Task: the static seal on the post that divides an actuator's air chamber, which also has to wipe the turning hub.

Work from the post's centre, 9.5 mm from the axis. Four surfaces surround it: the hub 4 mm inward, the chamber wall 4 mm outward, and floor and ceiling 10.75 mm below and above. Wall and end faces meet in 2 mm radii; the hub meets them square.

The post has a plastic core, 4 mm wide radially and 17.5 mm high at its largest, drafted to about 3.8 mm at its ends. The seal goes over it from one side and then lies in a channel 2.2 mm wide between two cheeks.

It must hold 10 bar from either side in dry air, on greased surfaces, with little drag on the hub. 1,500 are needed a year.

The sealing lines on all four surfaces lie in one plane round the core, so one closed loop can seal them without joints. It is compression moulded in nitrile, which suits grease and air. The mould parts beside the sealing land, so that no flash lies on it.

The outside is 8.5 x 22 mm, so it stands 0.25 mm past the surfaces on every side. The core stretches the opening and pushes the loop out further: 2.4 mm of rubber goes into the 2 mm between core and surface, a squeeze of up to 0.4 mm, or 17%. The two corners at the wall have a radius of 2.25 mm, the chamber's 2 mm plus the 0.25 mm. The two at the hub stay square, as the surfaces there do.

The opening is 3.7 x 17.2 mm, smaller than the core even at its drafted ends, so the loop grips it and no air slips through the middle.

The loop is 1.6 mm thick. In the 2.2 mm channel that leaves 0.6 mm for the rubber to bulge into when squeezed. Chamfers of 0.5 mm narrow the outer edge to a 0.6 mm land, which keeps the drag on the hub low.

The model, in CadQuery:

```python
"""Stator seal, the loop on the post, drawn lying flat.

The origin is the post's centre; -X points to the chamber wall, +X to the hub and +Y to the ceiling."""

import cadquery as cq

LOWER_H = 13.5
CHAMBER_D, FLOOR_Z, CEILING_Z = 27, 0.5, 8.5  # chamber's floor above the foot of LOWER_H, its ceiling above the top of LOWER_H
CHAMBER_H = LOWER_H - FLOOR_Z + CEILING_Z
CORNER_R = 2  # of the chamber; the seal's corners at the wall follow it, and lead it into the bore at about 30 degrees
VANE_HUB_D = 11
LOOP_SEAT, LOOP_GRIP, LOOP_T = 2, 0.15, 1.6  # from the core to the sealed face; tight on the core; thick
LOOP_SQUEEZE, LOOP_EDGE = 0.25, 0.5
LOOP_INNER, LOOP_OUTER, LOOP_H = VANE_HUB_D / 2 + LOOP_SEAT, CHAMBER_D / 2 - LOOP_SEAT, CHAMBER_H - 2 * LOOP_SEAT

# A loop round the core that seals on hub, floor, wall and ceiling
rim = 2 * (LOOP_SEAT + LOOP_SQUEEZE)
seal = (
    cq.Workplane("XY")
    .box(LOOP_OUTER - LOOP_INNER + rim, LOOP_H + rim, LOOP_T)
    .edges("|Z and <X")
    .fillet(CORNER_R + LOOP_SQUEEZE)
    .faces("|Z")
    .edges()
    .chamfer(LOOP_EDGE)
    .cut(cq.Workplane("XY").box(LOOP_OUTER - LOOP_INNER - 2 * LOOP_GRIP, LOOP_H - 2 * LOOP_GRIP, LOOP_T))
)

result = seal
```
